- Pivot pin of the gimbal that carries a robot's arm. Four stand on a small aluminium cross, on two axes at right angles.
- Datum: the cross's outer face.
- Cross: a reamed 8 mm bore on the axis. It meets the other axis's bore at the centre, 20 mm below the face.
- Bearing: sealed 608 (8 x 22 x 7 mm, inner ring 12.5 mm across), starting 13 mm above the face. Only its outer ring is pressed in; the inner ring must slide on by hand.
- One of the four seats is blind, with 1.5 mm of room behind the bearing.
- Opposite bearings face each other and must not be squeezed.
- Load: 500 N across the pin at the bearing. It rocks up to 25° each way.
- Hosed daily; 8 a year.

Three diameters do three jobs, all turned from 303 bar, which cuts cleanly and resists rust.

- **Root:** 8.03 mm, 12 mm long, pressed into the 8 mm bore. It stops 8 mm from the centre, clear of the crossing bore.
- **Collar:** 12 mm, just under the inner ring's 12.5, so that it never touches the seal. It is 12.95 mm long and stops 0.05 mm short of the ring, so two opposite bearings aren't squeezed.
- **Journal:** 7.99 mm, a sliding fit. It is 8 mm long, passes the bearing by 0.95 mm and stays off the blind seat's floor.

The weakest section is the 8 mm root at the cross's face: 500 x 16.5 mm = 8.2 N m, or about 165 MPa, against at least 205 for 303. The collar, seated on the face, also helps there.

Both ends have 0.5 mm lead-ins for pressing and assembly.

The model, in CadQuery:

```python
"""Trunnion."""

import cadquery as cq

BREAK = 0.5  # lead-in chamfer
GIMBAL_GAP = 66
GIMBAL_BEARING = (8, 22, 7, 12.5)  # bore, outside, width, inner ring
CROSS_W = 40
TRUNNION_D, TRUNNION_COLLAR, TRUNNION_IN, GIMBAL_PLAY, PRESS = 8, 12, 12, 0.05, 0.03
GIMBAL_JOURNAL = GIMBAL_BEARING[0] - 0.01
TRUNNION_L = (GIMBAL_GAP - CROSS_W) / 2 - GIMBAL_PLAY

pin = (
    cq.Workplane("XY", origin=(0, 0, -TRUNNION_IN))
    .circle((TRUNNION_D + PRESS) / 2)
    .extrude(TRUNNION_IN)
    .faces(">Z")
    .workplane()
    .circle(TRUNNION_COLLAR / 2)
    .extrude(TRUNNION_L)
    .faces(">Z")
    .workplane()
    .circle(GIMBAL_JOURNAL / 2)
    .extrude(GIMBAL_BEARING[2] + 1)
    .faces("<Z or >Z")
    .edges()
    .chamfer(BREAK)
)

result = pin
```
